- **Job:** keep rain and spray out of a drone's electronics, between a flat deck and a removable lid.
- **Datum:** hatch centre, x right, y rearward, mm.
- **Hatch corners:** (±55, −137), (±82, −108), (±68, 20), (±40, 137), rounded 15. An upstand's foot lies 7 outside this edge.
- **Lid rim:** 2 wide at the ends, 2.4 to 4 along the sides, and more in the front corners. Its outer half-widths run smoothly through 60 at y = −173, 83 at −150, 98 at −112, 96 at −50, 86 at 20, 65 at 110 and 50 at 173. Both ends are straight.
- **Closed gap:** 2.0 at the lid's stops, up to 2.35 midway.
- **To clear:** stops of 7.5 diameter at (±17, −158) and (±22, 158); nuts 11.5 across corners at (0, ±158).
- **Use:** opened often, outdoors, with light closing force.
- **Quantity:** 120 a year.

The lid is a thin shell on four screws, so the seal must close under little force and follow a gap that varies by 0.35 mm. Soft closed-cell foam does both and does not soak up water.

I make it 3 mm thick. It is squeezed by 1 mm at the stops and still by 0.65 mm midway, a third and a fifth of its thickness.

The outside follows the lid's own outline, so the full width of the narrow rim lands on foam. The inside stays 0.5 mm clear of the upstand's foot. That leaves a band about 10 mm wide along the sides, enough to handle and to stick to the deck.

Holes of 8 mm clear the stops, and 13 mm holes clear the nuts. The foam therefore never holds the lid off its stops.

Laser cutting from sheet needs no die at 120 a year, and a changed outline costs only a new file. The foam must be free of chlorine, such as EPDM: neoprene and PVC foams give off hydrogen chloride under the laser.

The part in build123d (millimetres):

```python
"""Lid gasket."""

from build123d import *

BODY_X = 158
SKIN = 2
LID_Z = 684
GASKET_T = 3
GASKET_ARC = 30
LID_ROWS = [(-173, 62, 58, 685, 688), (-150, 84, 79, 687, 692), (-112, 99, 95, 689, 697), (-50, 97, 91, 691, 702), (20, 87, 79, 692, 703),
            (110, 66, 55, 693, 699), (173, 52, 40, 691, 692)]  # y, half width at foot and crease, z of crease and crown
HATCH = [(55, -137), (82, -108), (68, 20), (40, 137)]  # right half of the opening under the lid
COAMING_TOP = 3
COAMING_RUN = 4
STUB_Y = 158
STUB_Z = 692
LID_SCREW_X = {-1: 17, 1: 22}
LID_SEAT_T = 2.1  # the lid's wall at its level seats; it does not affect the gasket
BOTH = (1, -1)


def pierce(points, d):
    with Locations(*points):
        Circle(d / 2, mode=Mode.SUBTRACT)


def outline(points, plane=Plane.XY, corner=0):
    if sum(a[0] * b[1] - b[0] * a[1] for a, b in zip(points, [*points[1:], points[0]])) < 0:
        points = points[::-1]
    with BuildSketch(plane) as shape:
        Polygon(*points, align=None)
        if corner:
            fillet(shape.vertices(), corner)
    return shape.sketch


def mirrored(half):
    return [*half, *[(-x, y) for x, y in reversed(half)]]


STUBS = [(0, s * STUB_Y) for s in BOTH]
LID_SCREWS = [(s * x, end * STUB_Y) for end, x in LID_SCREW_X.items() for s in BOTH]


def hatch(grow=0):
    with BuildSketch() as opening:
        add(outline(mirrored(HATCH), corner=15))
        if grow:
            offset(amount=grow)
    return opening.sketch


def lid_section(y, foot, crease, edge, crown, inset):
    foot, crease, edge, crown, low = foot - 0.55 * inset, crease - 0.5 * inset, edge - inset, crown - inset, LID_Z - 1 - inset
    with BuildSketch(Plane.XZ.offset(-y)) as shape:
        with BuildLine():
            Polyline((-crease, edge), (-foot, low), (foot, low), (crease, edge))
            ThreePointArc((crease, edge), (0, crown), (-crease, edge))
        make_face()
    return shape.sketch


def lid_form(inset=0):
    """The lid's outer form; the gasket takes only the outline of its lowest face, the rim."""
    sections, seat = [lid_section(*row, inset) for row in LID_ROWS], Plane.XY.offset(STUB_Z - LID_SEAT_T * inset / SKIN)
    with BuildPart() as form:
        loft(sections)
        with BuildSketch(seat):
            for end, x in LID_SCREW_X.items():
                with Locations((0, end * STUB_Y)):
                    SlotOverall(2 * x + 12 - 0.5 * inset, 28 - 0.5 * inset)
        extrude(amount=-6, taper=-60)
        with BuildSketch(seat):
            for end, x in LID_SCREW_X.items():
                with Locations((0, end * STUB_Y)):
                    SlotOverall(2 * x + 12.5 + 0.5 * inset, 28.5 + 0.5 * inset)
        extrude(amount=8, taper=-60, mode=Mode.SUBTRACT)
        with BuildSketch(Plane.XY.offset(LID_Z)):
            Rectangle(2 * BODY_X, 2 * (LID_ROWS[-1][0] - inset))
        extrude(amount=25, taper=3, mode=Mode.INTERSECT)
    return form.part


opening, rim = hatch(COAMING_TOP + COAMING_RUN + 0.5), Pos(0, 0, -LID_Z) * lid_form().faces().sort_by(Axis.Z)[0]
with BuildPart() as gasket:
    with BuildSketch():
        with BuildLine():
            for edge in rim.edges():
                arcs = round(edge.length / GASKET_ARC)
                if abs((edge @ 0).Y - (edge @ 1).Y) < 1:
                    Line(edge @ 0, edge @ 1)
                else:
                    for k in range(arcs):
                        ThreePointArc(*[edge @ ((k + t) / arcs) for t in (0, 0.5, 1)])
        make_face()
        add(opening, mode=Mode.SUBTRACT)
        pierce(LID_SCREWS, 8)
        pierce(STUBS, 13)
    extrude(amount=GASKET_T)

result = gasket.part
```
